A gimbal's whole arm hangs from one horizontal tube. The tube is held against a head above it, and this part closes the joint from below.

- Tube: 25 mm across, phenolic laminate with a 2 mm wall, easily crushed at a point.
- Head: its lower face lies 0.5 mm above the tube's axis and is 38 mm square. It has four M3 threads, 10 mm deep, at 15.5 mm on each side of the tube's axis and 6 mm before and behind the middle.
- Loosened, the joint must let the tube slide for balancing.
- Tightened, it must hold 163 N downward, 80 N along the tube and the roll motor's 2 N m round it.
- Work is done from below with a hex key.
- Quantity: 60 a year.

The lower half of a split clamp suits a joint that is loosened for balancing and tightened again. It is milled from 6061-T6, profiled along the tube so that the seat comes out in the same cut as the outside.

The seat has the tube's own 12.5 mm radius, which spreads the pressure on the thin laminate. The cap's upper face stays 0.5 mm below the tube's axis. With the head's 0.5 mm this leaves a gap of 1 mm, so the screws always close on the tube.

The cap is 38 mm wide, like the head, but only 22 mm long, enough for screws 12 mm apart. Four 3.4 mm holes take M3 screws from below. At 0.3 kN each they press with 1.2 kN, and friction above and below holds about 360 N against the 80 N along the tube. At 12.5 mm radius that is 4.5 N m against the 2 N m round it.

Under the tube 4 mm of metal remains. The screws bend it with some 95 MPa, about a third of yield.

CAD program (CadQuery, mm):

```python
"""Pan cap, drawn upside down: the tube's axis is y, and z points down from it."""

import cadquery as cq

CLEAR = {2: 2.4, 2.5: 2.9, 3: 3.4, 4: 4.5, 5: 5.5, 6.35: 6.8, 8: 8.6, 12: 12.5}
TUBE_D = 25
CLAMP = 38
CLAMP_GAP = 1
PAN_CAP = 16.5
PAN_CAP_L = 22
PAN_PINCH = (15.5, 6)


def half_clamp(bore, back):
    """The section of half a tube clamp: the tube lies along y through the origin, the back is at z = back."""
    return (
        cq.Sketch()
        .push([(0, (back + CLAMP_GAP / 2) / 2)])
        .rect(CLAMP, back - CLAMP_GAP / 2)
        .reset()
        .vertices()
        .fillet(1)
        .reset()
        .circle(bore / 2, mode="s")
    )


pinch_holes = (
    cq.Workplane("XY")
    .rarray(2 * PAN_PINCH[0], 2 * PAN_PINCH[1], 2, 2)
    .circle(CLEAR[3] / 2)
    .extrude(PAN_CAP)
)

cap = (
    cq.Workplane("XZ")
    .placeSketch(half_clamp(TUBE_D, PAN_CAP))
    .extrude(PAN_CAP_L / 2, both=True)
    .cut(pinch_holes)
)

result = cap
```
